- Joins an incoming earth cable's lug, a terminal bar for branch earths and the steel back of an indoor panel board.
- Datum: the terminal bar's fixing screw, an M3 that reaches 5.2 mm past the bar's back. The bar is 6 wide and 60 long, and lies along the strip's front. There is 12 mm of air behind the strip here.
- Upper support: a round post, 14 in diameter, with an M6 stud 70 above the datum.
- Lower support: a block 22 wide, from 61 to 97 below the datum, level with the post. An M6 stud stands 70 below the datum and a plain 6 mm pin 88 below; the pin passes on into the lug.
- The lug lies on the strip's front over the lower stud and pin.
- Fault: 10 kA for 0.1 s.
- 1,000 a year.

Everything this strip joins lies on one line, so a straight piece of copper flat will do: sawn to length, then drilled and tapped in a jig. A thousand a year does not call for a die.

Copper at about 143 A√s/mm² needs 10,000 x √0.1 / 143 = 22 mm² for the fault. The strip is 12 x 5. Its narrowest place, beside a 6.6 mm hole, still has 5.4 x 5 = 27 mm²; beside the terminal bar's screw there are 45.

The 5 mm thickness also gives the M3 thread ten turns, so the bar is screwed straight to the strip without a nut behind it. The screw's end comes out 0.2 mm into free air.

Three 6.6 mm holes clear the two studs and the pin. The strip runs 9 mm past the outer holes, which makes it 176 long and brings its lower end level with the end of the block.

The part in OpenSCAD (millimetres):

```openscad
// Left earth strip.

$fn = 96;

EARTH_Z = 595;
EARTH_STUD_PITCH = 140;
STRIP_WIDTH = 12;
STRIP_THICK = 5;  // ten turns for the M3 thread
STRIP_END = 9;
KEY_OFFSET = 18;
WAY_THREAD = 3;
LONG_BAR_ZS = [EARTH_Z];
CLEAR_6 = 6.6;
SIDES = [-1, 1];
bar_zs = LONG_BAR_ZS;

module strip() {
    linear_extrude(height = STRIP_THICK)
        difference() {
            translate([0, -KEY_OFFSET / 2])
                square([STRIP_WIDTH, EARTH_STUD_PITCH + KEY_OFFSET + 2 * STRIP_END], center = true);
            for (e = SIDES)
                translate([0, e * EARTH_STUD_PITCH / 2])
                    circle(d = CLEAR_6);
            translate([0, -EARTH_STUD_PITCH / 2 - KEY_OFFSET])
                circle(d = CLEAR_6);
            for (z = bar_zs)
                translate([0, z - EARTH_Z])
                    circle(d = WAY_THREAD);
        }
}

strip();
```
